We need 400 a year of a part that holds the outer race of a thin-section bearing in a turning carrier. It also carries a small sheet-metal flag for a home switch.

Datum: the race's rear face, on the axis. The outer race spans 58 to 66 mm in diameter. The inner race, up to 57.8 mm, stands still, and so does a 54.5 mm boss that passes through the middle. Around the race the carrier has a flat recess of 94 mm diameter, 0.3 mm below the datum, with six M3 threads on a 74 mm circle, the first at 30 degrees. A fixed wall lies 13.4 mm behind the datum.

The flag's foot is 0.8 mm thick and takes two M2.5 screws at radius 43.2, 5 mm either side of the 0 degree line. They reach 2.7 mm past the foot.

The carrier hangs from this part with about 15 N. The race is thin, so press on it with no more than 3 kN in all.

The part must press on one race and stay off the other. Its bore is 61.5 mm, so it overlaps the outer race by 2.25 mm all round and clears the inner race by 1.85 mm. The outside is 93.4 mm, which drops into the 94 mm recess.

Because the race stands 0.3 mm proud, the ring meets it before the recess's floor, and the screws' pull goes into the race. They are drawn to only 0.25 N m. With a nut factor of 0.2 that is 0.25 / (0.2 x 0.003) = 417 N each, 2.5 kN in all, far above the 15 N that hangs on it.

It is laser-cut from 3 mm 304 sheet, which needs no coating. Six clearance holes take the M3 screws. Two holes are tapped M2.5 for the flag, whose screws end within the thickness and cannot touch the carrier.

The model, in build123d:

```python
"""Outer clamp ring."""

import math
from build123d import *

CLEAR = {2: 2.4, 2.5: 2.9, 3: 3.4, 4: 4.5, 5: 5.5}
RING_T = 3  # sheet thickness
OUTER_SHOULDER_D = 61.5
OUTER_CLAMP_D = 93.4
CLAMP_SCREWS = 6
OUTER_PCD = 74
FLAG_HOLES = [(43.2, -5), (43.2, 5)]


def circle_of(count, pcd, start=0.0):
    """Points evenly spaced on a pitch circle."""
    turns = [math.radians(start + 360 * k / count) for k in range(count)]
    return [(pcd / 2 * math.cos(a), pcd / 2 * math.sin(a)) for a in turns]


OUTER_HOLES = circle_of(CLAMP_SCREWS, OUTER_PCD, 30)

with BuildPart() as ring:
    with BuildSketch():
        Circle(OUTER_CLAMP_D / 2)
        Circle(OUTER_SHOULDER_D / 2, mode=Mode.SUBTRACT)
        with Locations(OUTER_HOLES):
            Circle(CLEAR[3] / 2, mode=Mode.SUBTRACT)
    extrude(amount=RING_T)
    with Locations(FLAG_HOLES):
        Hole(2.5 / 2)

result = ring.part
```
